- Guides the sliding bar that focuses a microscope head.
- Datum: bar axis x = y = 0, x to the rear; z = 0 at the arm's upper pivot.
- Bar: 20 mm square, 169 long. Its top end travels from z = -5 to z = 50. A rack, 10 wide and 25 high, stands on its rear face.
- Two 3 mm plastic strips, 19 x 104 mm, take up the play, one in front of the bar and one on its far side (+y). Both must be adjustable.
- A screw at z = -75 enters a 4.5 mm slot in the bar's front face and ends the stroke.
- Side plates: inner faces at y = ±27, with 6.4 mm holes at x = -18 and 4.5 mm holes at x = 25, each at z = -5 and -97.
- Pinion behind: keep in front of x = 33.
- Load: 7 Nm tipping the bar forward. 2,000 a year.

Everything the bar touches runs straight along z, so the guide is a sawn 6063 extrusion, 108 mm long, with the channel in its section. At the top of the stroke and at the bottom at least 100 mm of bar stays inside. The 7 Nm then becomes a pair of forces of roughly 70 N.

The channel is 23.5 mm each way: 20 for the bar, 3 for a strip and 0.5 to adjust. The front wall is 12.5 mm thick and takes two M5 adjusting screws and the M4 stop screw. The far wall, 6.5 mm, takes M4 screws. At the rear a 12 mm slot lets the rack through with 1 mm to spare each side.

Only two ribs, front and rear, reach out to the side plates at 54 mm. They hold the M6 and M4 threads, and the section between them is drawn in to 36 mm. Anodising gives the sliding faces a hard-wearing skin.

CAD program (OpenSCAD, mm):

```openscad
// Focus guide.

$fn = 96;

SIDES = [-1, 1];  // near, far
PITCH = [[2, 0.4], [3, 0.5], [4, 0.7], [5, 0.8], [6, 1], [8, 1.25], [10, 1.5], [12, 1.75]];
AFT = [1, 0, 0];
NEAR = [0, -1, 0];
LINK_W = 50;
BOLT = 6;
FLANGE_T = 2;
GAP = LINK_W + 2 * FLANGE_T;
INNER = GAP / 2;
BAR_X = -53;
BAR = 20;
// a gib in front and one on the far side
GUIDE_Z = -105;
GUIDE_L = 108;
GUIDE_FRONT = -26;
GUIDE_REAR = 31;
GUIDE_FAR = 20;
GIB_T = 3;
GIB_ROOM = 0.5;
NOSE_SCREWS = [for (z = [-5, -97]) [-71, z]];
SMALL_SCREWS = [for (z = [-5, -97]) [-28, z]];
RACK_W = 10;
STOP_Z = -75;
GIB_SCREWS = [-15, -90];
// at, along, d, depth
GUIDE_HOLES = [
    for (set = [[NOSE_SCREWS, BOLT, 13.5], [SMALL_SCREWS, 4, 9]], p = set[0], s = SIDES)
        [[p[0] - BAR_X, s * INNER, p[1]], [0, -s, 0], set[1], set[2]],
    for (z = [GIB_SCREWS[0], GIB_SCREWS[1], STOP_Z])
        [[0, GUIDE_FAR, z], NEAR, 4, 8],
    for (h = [[GIB_SCREWS[0], 5], [GIB_SCREWS[1], 5], [STOP_Z, 4]])
        [[GUIDE_FRONT, 0, h[0]], AFT, h[1], 15]
];
FILLET = 0.5;
eps = 0.01;

room = BAR / 2 + GIB_T + GIB_ROOM;
slot = RACK_W / 2 + 1;

// A tapped hole with its core drilled two pitches deeper.
module tapped(at, along, d, depth) {
    pitch = lookup(d, PITCH);
    translate(at)
        rotate([0, acos(along[2]), atan2(along[1], along[0])])
            translate([0, 0, -eps]) {
                cylinder(d = d, h = depth + eps);
                cylinder(d = d - pitch, h = depth + 2 * pitch + eps);
            }
}

// Rounds the inner corners, then the outer ones.
module rounded(r) {
    offset(r = r) offset(delta = -r)
        offset(r = -r) offset(delta = r)
            children();
}

module guide() {
    difference() {
        translate([0, 0, GUIDE_Z])
            linear_extrude(height = GUIDE_L)
                rounded(FILLET)
                    polygon([
                        [GUIDE_FRONT, -INNER], [-12, -INNER], [-12, -16], [19, -16], [19, -INNER], [GUIDE_REAR, -INNER],
                        [GUIDE_REAR, -slot], [BAR / 2, -slot], [BAR / 2, -BAR / 2], [-room, -BAR / 2],
                        [-room, room], [BAR / 2, room], [BAR / 2, slot], [GUIDE_REAR, slot],
                        [GUIDE_REAR, INNER], [19, INNER], [19, GUIDE_FAR], [-12, GUIDE_FAR], [-12, INNER], [GUIDE_FRONT, INNER]
                    ]);
        for (hole = GUIDE_HOLES)
            tapped(hole[0], hole[1], hole[2], hole[3]);
    }
}

guide();
```
